- Hinged rear edge of a drone's left wing, moving 25° up and down.
- Datum: hinge line, from the inner end of its 370 long opening; y aft, z up.
- Hinge: a 2 mm wire through brass bushes, 3 diameter and 3 long, one in each end of this part.
- A fixed lug, 1.9 thick and 6 high, also holds the wire at 224.
- The wing's rear wall stands 9 ahead of the hinge.
- The trailing edge must continue the wing's: 41 behind the hinge at the inner end, 58 at the outer, 3.8 below it.
- A metal horn, 2.7 thick, is bonded in with its inner face at 44. Its pushrod hole lies 18 below the hinge, its tip 21; its root spans y 3 to 15, up to z 1.
- Air load 0.14 N m; a stalled servo gives 1.0 N m at the horn.
- Sun and rain. 40 a year.

A light, closed, tapering shell with seats inside is what sintered PA12 does well, so it is one hollow piece, painted.

The nose is round about the hinge, 6 mm in radius at the inner end and 7.2 at the outer. Its gap to the wing therefore stays the same through the whole travel, and at least 1.8 mm remains to the rear wall. Two flats run back to an edge 0.9 mm thick.

Walls are 0.85 mm. As a closed tube of some 300 mm² at the slender end, it sees about 2 MPa of shear under the servo's full 1 N m.

The inside is three cells. Between them, solid webs stand on both sides of the horn's slot and of the notch for the fixed lug, and 4 mm end walls hold the bushes. Each end stops 0.4 mm short of the opening. Slots in the nose let the powder out, and the wing hides them.

The model, in build123d:

```python
"""Left aileron."""

import math
from functools import cache
from build123d import *

NYLON_THIN = 0.9
PLY = 3  # frames and ribs
ROOT_X = 118
TIP_X = 1150
ROOT_EDGES, TIP_EDGES = (-108, 162), (38, 208)  # y of the leading and the trailing edge
EDGE = 0.9  # thickness of a printed trailing edge
RIB_XS = (920, 1000)
AILERON_X = 780
HINGE_Y = 150
HINGE_Z = 3.8
AILERON_R = (6, 7.2)
HINGE_LUG, LUG_PLAY = (32, 6, 1.9), 0.6  # the aileron's middle hinge: reach, height, thickness
ARM_X = 2
ARM_T = 2.66
WIRE_D = 2
HINGE_BUSH = (3, WIRE_D + 0.03, 3)  # bonded in with the wire in place
WING_SERVO_X = 822
CUT = Mode.SUBTRACT
FAR = 2000


def block(x0, x1, y0, y1, z0, z1):
    return Solid.make_box(x1 - x0, y1 - y0, z1 - z0, Plane((x0, y0, z0)))


def rod(d, start, end):
    way = Vector(end) - Vector(start)
    return Solid.make_cylinder(d / 2, way.length, Plane(start, z_dir=way))


def spanwise(d, at, x0, x1):
    return rod(d, (x0, *at), (x1, *at))


def row_at(rows, x):
    a, b = next(((a, b) for a, b in zip(rows, rows[1:]) if x <= b[0]), rows[-2:])
    return [u + (v - u) * (x - a[0]) / (b[0] - a[0]) for u, v in zip(a, b)]


def wing_edges(x):
    return row_at([(ROOT_X, *ROOT_EDGES), (TIP_X, *TIP_EDGES)], x)[1:]


def window(plane, u0, u1, v0, v1, radius, depth=FAR):
    """A rounded opening, cut square to a plane on both its sides."""
    face = Face(Wire.make_rect(u1 - u0, v1 - v0)).moved(Pos((u0 + u1) / 2, (v0 + v1) / 2, -depth / 2))
    return Solid.extrude(plane * face.fillet_2d(radius, face.vertices()), plane.z_dir * depth)


HINGE_LUG_X = RIB_XS[1] + PLY + HINGE_LUG[2] / 2


def bush_seat(at, x0):
    return spanwise(HINGE_BUSH[0] + 0.1, at, x0, x0 + HINGE_BUSH[2])


END_PLAY = 0.4
AILERON_L = TIP_X - AILERON_X
HORN_ROOT = (3, 15, 1)  # from y, to y, up to z


def flap_section(x, r, tail_y, tail_z, wall=0.0):
    """A round nose about the hinge, and two flats to the trailing edge."""
    k, ends, touches = 1 - wall / r, [], []
    for side in (1, -1):
        y, z = tail_y, tail_z + side * EDGE / 2
        angle = math.atan2(z, y) + side * math.acos(r / math.hypot(y, z))
        ends.append(Vector(x, k * y, k * z))
        touches.append(Vector(x, k * r * math.cos(angle), k * r * math.sin(angle)))
    return Wire([Edge.make_three_point_arc(touches[0], (x, -k * r, 0), touches[1]),
                 *(Edge.make_line(a, b) for a, b in ((touches[1], ends[1]), (ends[1], ends[0]), (ends[0], touches[0])))])


def flap(rows, horn_x, lug, lug_d):
    """rows: x, nose radius, y and z of the trailing edge at both ends. Hollow, with a bush in each end, and a notch for the middle hinge."""
    length, notch = rows[1][0], (lug[0] - LUG_PLAY, lug[1] + LUG_PLAY)
    between = lambda a, b, wall=0.0: Solid.make_loft([flap_section(*row_at(rows, x), wall) for x in (a, b)], True)
    cells = [(END_PLAY + 4, horn_x - 3), (horn_x + ARM_T + 3, notch[0] - 2), (notch[1] + 2, length - END_PLAY - 4)]
    with BuildPart() as surface:
        add(between(END_PLAY, length - END_PLAY))
        add([between(a, b, NYLON_THIN - 0.05) for a, b in cells], mode=CUT)
        add([spanwise(WIRE_D + 0.3, (0, 0), 0, length), block(*notch, -20, lug_d / 2 + LUG_PLAY, -20, 20)], mode=CUT)
        add([bush_seat((0, 0), x) for x in (END_PLAY, length - END_PLAY - HINGE_BUSH[2])], mode=CUT)
        add([window(Plane.XZ.offset(5), x - 5, x + 5, -2.1, 2.1, 2, 10) for a, b in cells for x in (a + 9, b - 9)], mode=CUT)  # ways out for the powder
        add(block(horn_x - 0.1, horn_x + ARM_T + 0.1, HORN_ROOT[0] - 0.1, HORN_ROOT[1] + 0.1, -20, HORN_ROOT[2]), mode=CUT)
    return surface.part


@cache
def make_left_aileron():
    rows = [(x, r, wing_edges(AILERON_X + x)[1] - HINGE_Y, -HINGE_Z) for x, r in zip((0, AILERON_L), AILERON_R)]
    return flap(rows, WING_SERVO_X - AILERON_X + ARM_X, [HINGE_LUG_X - AILERON_X + s * HINGE_LUG[2] / 2 for s in (-1, 1)], HINGE_LUG[1])


result = make_left_aileron()
```
